Three push keys and one lamp on an outdoor control panel need soft, watertight tops, all in one piece. Depths count from the panel's outer face. The panel is 2 mm thick, with a row of 9.4 mm holes at 17, -3 and -16 mm from its centre and a 3.4 mm lamp hole at 6.5. The circuit board lies 6 mm down. Under each key stands a switch whose button is 4.4 mm down and travels about 0.15 mm. To one side of the row a screen begins 7.5 mm away; on the other the board ends at 8 mm. The part is trapped between panel and board. It must keep rain off the board from frost to summer sun. 40,000 a year are needed.

Silicone stays soft in frost and lets the lamp shine through, so one pressed mat makes keys, light pipe and seal.

It is a shallow tray, 48 x 14.4 mm, upside down on the board. That width just fits beside the screen. Its rim is 1.2 mm thick and 0.5 mm taller than the space, so tightening the board squeezes it into a seal.

The skin under the panel is 0.6 mm thick. At least 1.4 mm of it is free round each key, enough to give for a stroke of only 0.35 mm: 0.2 mm of air and then the switch's own travel. The air gap keeps the squeezed mat from holding a switch down.

The keys are 9 mm across, 0.2 mm clear of their holes all round, and stand 0.7 mm proud so that a thumb finds them. Below each, a 3 mm stub presses the switch. The lamp's pip has no stub, since light needs none.

The model, in build123d:

```python
"""Key mat. Three keys and a lamp's pip, on a skin that seals them."""

import math
from build123d import *

KEYS_U = (17, -3, -16)
KEY_D = 9
LAMP_U = 6.5
BOARD_T = 1.6
DISPLAY_DROP = 7.6
SWITCH_H = 1.6
UP = Vector(0, 0, 1)


def tan(degrees):
    return math.tan(math.radians(degrees))


def oblong(length, width, x=0, y=0):
    return [(x + a * length / 2, y + b * width / 2) for a, b in ((-1, -1), (1, -1), (1, 1), (-1, 1))]


def plan(corners, radius=0, grow=0):
    """A sketch through corners (anticlockwise), rounded by radius and then grown all round."""
    points, ends = [Vector(*p) for p in corners], []
    for before, here, after in zip(points[-1:] + points, points, points[1:] + points[:1]):
        a, b = (here - before).normalized(), (after - here).normalized()
        turn, out = math.atan2(a.cross(b).Z, a.dot(b)), (a + b).cross(UP).normalized()
        corner = here + out * (grow / math.cos(turn / 2))
        r = max(radius + math.copysign(1, turn) * grow, 0.8) if radius else 0
        back = r * abs(math.tan(turn / 2))
        ends.append((corner - a * back, corner - out * math.copysign(r / math.cos(turn / 2) - r, turn), corner + b * back))
    edges = [Edge.make_line(e[2], f[0]) for e, f in zip(ends, ends[1:] + ends[:1])]
    face = Face(Wire(edges + [Edge.make_three_point_arc(*e) for e in ends if radius]))
    return face if face.normal_at().Z > 0 else -face


def block(corners, z0, z1, draft=1, radius=0, grow=0):
    """The outline at z0, extruded to z1. It narrows on the way by draft degrees, or widens if that is negative."""
    if draft < 0:
        return block(corners, z1, z0, -draft, radius, grow + abs(z1 - z0) * tan(-draft))
    sketch, height = plan(corners, radius, grow), Vector(0, 0, abs(z1 - z0))
    solid = Solid.extrude_taper(sketch, height, draft) if draft else Solid.extrude(sketch, height)
    return Pos(0, 0, z0) * (solid if z1 > z0 else solid.mirror(Plane.XY))


def cone(x, y, d0, z0, d1, z1):
    seat = Plane((x, y, z0), x_dir=(0.6, 0.8, 0), z_dir=(0, 0, z1 - z0))
    return Solid.make_cylinder(d0 / 2, abs(z1 - z0), seat) if d0 == d1 else Solid.make_cone(d0 / 2, d1 / 2, abs(z1 - z0), seat)


def post(x, y, d, root, tip, draft=0.6):
    """A boss, or the pin that cores a hole: d across at its tip."""
    return cone(x, y, d + 2 * abs(tip - root) * tan(draft), root, d, tip)


def turned(profile):
    """A profile of (r, z) corners revolved about z; three points in a list make an arc."""
    return Solid.revolve(outline(profile), 360, Axis.Z)


def outline(profile):
    """A sketch in the XZ plane through corners; three points in a list make an arc, and a corner's third number is its radius."""
    runs = [[Vector(a, 0, b) for a, b, *radius in (p if isinstance(p, list) else [p])] for p in profile]
    lines = [Edge.make_line(a[-1], b[0]) for a, b in zip(runs, runs[1:] + runs[:1]) if (a[-1] - b[0]).length > 1e-6]
    sketch = Face(Wire(lines + [Edge.make_three_point_arc(*r) for r in runs if len(r) == 3]))
    for a, b, radius in (p for p in profile if isinstance(p, tuple) and len(p) == 3 and p[2]):
        sketch = sketch.fillet_2d(radius, sketch.vertices().sort_by_distance((a, 0, b))[:1])
    return sketch


PANEL_T = 2
MAT_FOOT = BOARD_T - DISPLAY_DROP - 0.5  # the board squeezes the mat by this half millimetre

foot, size = MAT_FOOT, oblong(48, 14.4, 0.5)
with BuildPart() as mat:
    add(block(size, foot, -PANEL_T, 1, 2))
    add(block(size, foot, -PANEL_T - 0.6, 1, 2, -1.2), mode=Mode.SUBTRACT)  # leaves a thin skin at least 1.4 wide round each key, for its stroke of 0.35
    add([turned([(0, -2.5), (d / 2, -2.5), (d / 2, 0.2), (d / 2 - 0.6, 0.7), (0, 0.7)]).moved(Pos(u, 0)) for u, d in [*((u, KEY_D) for u in KEYS_U), (LAMP_U, 3)]])
    add([post(u, 0, 3, -2.5, BOARD_T - DISPLAY_DROP + SWITCH_H + 0.2) for u in KEYS_U])  # these press the switches

result = mat.part
```
